A pin, 50 mm to the right of a switch's main shaft, turns that shaft through two side plates. We need the front plate.

Depths run forward from the housing's face. The shaft is of 42CrMo4 and has a Ø21.92 seat that starts at a Ø25 shoulder, at 95 mm; the plate rests there and is joined for good. The pin is Ø14.04 here and must be held tight. The rear plate's middle is at 42.5 mm. Auxiliary switches need a take-off for a 6 mm pin, 32 mm left of the shaft's axis and 5 mm above it.

In front of the plate, latches catch the pin. The farther hook acts at 115 mm, with an estimated 5.9 kN, still to be tested. With 55 mm between the plates' middles, this one takes 5.9 × 72.5 / 55 = 7.8 kN, square to the arm.

The nearer latch starts at 103 mm. On the pin's side stay within 65 mm of the axis, as the main spring passes there. 2,000 a year, indoors.

The hook pulls outside the pair of plates, so this one carries more than the hook's own force. I make it from 5 mm S355, which is strong enough and welds well. The shaft's 42CrMo4 does not: it hardens and can crack beside the weld. So the shaft is preheated to about 250 °C, welded with a low-hydrogen filler and left to cool slowly.

The arm tapers from a 24 mm radius round the shaft to 13 mm round the pin. Where it leaves the shaft it is 44 mm high, and 7,800 × 39 / 1,630 gives 187 MPa. The pin's hole carries 7,800 / (14 × 5) = 111 MPa, with 6 mm of metal round it. The tip ends 63 mm from the axis, short of the spring's path.

The shaft's hole is 22 mm, a sliding fit up to the shoulder. The pin's hole is 14 mm, a press fit of 0.04. It is reamed after welding, in line with the rear plate's, because welding would pull the two out of line. A short tail holds the 6 mm take-off hole.

The outline is laser-cut, which needs no die at 2,000 a year. Zinc plating comes last.

The part in build123d (millimetres):

```python
"""Front cheek, the plate in front. The origin is on the shaft's axis, in the plate's rear face, 95 mm forward of the housing's face; x runs right, y up and z forward."""

from math import acos, atan2, cos, degrees, dist, radians, sin
from build123d import *

CENTRE = (0, 0)
LEVER_T = 5
MAIN_R = 50
MAIN_PIN_D = 14


def polar(radius, angle, centre=(0, 0)):
    return centre[0] + radius * cos(radians(angle)), centre[1] + radius * sin(radians(angle))


def heading(start, end):
    return degrees(atan2(end[1] - start[1], end[0] - start[0]))


MAIN_PIN_AT = (MAIN_R, 0)


def lobe(hub_r, tip, tip_r):
    """A lever's outline: a hub at the origin and a round tip, joined by tangents."""
    way, flank = heading((0, 0), tip), degrees(acos((hub_r - tip_r) / dist((0, 0), tip)))
    hub = [polar(hub_r, way + a) for a in (flank, 180, -flank)]
    nose = [polar(tip_r, way + a, tip) for a in (-flank, 0, flank)]
    with BuildSketch() as flat:
        with BuildLine():
            ThreePointArc(*hub)
            Line(hub[2], nose[0])
            ThreePointArc(*nose)
            Line(nose[2], hub[0])
        make_face()
    return flat.sketch


def holes(*groups):
    """Round holes in a flat; each group is (diameter, places)."""
    with BuildSketch() as flat:
        for diameter, places in groups:
            with Locations(*places):
                Circle(diameter / 2)
    return flat.sketch


TAILS = [(-26, -10), (-32, 5)]  # the main cheeks' outputs for auxiliary switches
TAIL_PIN_D = 6
MAIN_BODY_D = 22
hub_r = 24
tail = TAILS[1]
pin = MAIN_PIN_D

with BuildPart() as cheek:
    with BuildSketch():
        add(lobe(hub_r, MAIN_PIN_AT, 13))
        add(lobe(hub_r, tail, 11))
        add(holes((MAIN_BODY_D, [CENTRE]), (pin, [MAIN_PIN_AT]), (TAIL_PIN_D, [tail])), mode=Mode.SUBTRACT)
    extrude(amount=LEVER_T)

result = cheek.part
```
